Two bent aluminium bars guard the robot's chest when it falls forward. They run across the chest one above the other, both 16 mm round, with their middles 52 mm apart. A pipe end or a bracket could still push between them and spread them. We want two short uprights, each 45 mm from the middle, to tie the bars together.

The bars can be drilled on the sides that face each other, but at least half of their thickness must remain under a hole. The lower bar is in place first. The uprights go in next, and the upper bar is then lowered on them, so both ends have to work without access from outside. A screw head on the bars would catch on things.

The cage gets knocked and scraped in dry, dusty air. Four pieces a year.

With no access from outside and no heads allowed, a plain pin glued into blind holes is enough. The upright is 8 mm round rod of 6061, sawn to length, so it has no machining at all. Tumbling breaks its ends, and it is anodised like a part that gets scraped.

The clear gap between the bars is 52 − 16 = 36 mm. I ask for holes 8.1 mm wide and 6 mm deep in both bars, milled to a flat floor, which leaves 10 of their 16 mm. A drill's point would reach 2.4 mm deeper and leave only 7.6 mm, less than half. From floor to floor that is 48 mm, and I saw the rod to 47. The missing millimetre makes sure that the upper bar comes down to its place before the rod touches bottom, and it leaves room for surplus glue.

CAD program (OpenSCAD, mm):

```openscad
// Cage post.

$fn = 96;

CAGE_BAR = [16, 170, 44, 30];
CAGE_Z = [160, 212];
CAGE_POST = [8, 6];
CAGE_POST_L = CAGE_Z[1] - CAGE_Z[0] - CAGE_BAR[0] + 2 * CAGE_POST[1] - 1;

module post() {
    cylinder(d = CAGE_POST[0], h = CAGE_POST_L);
}

post();
```
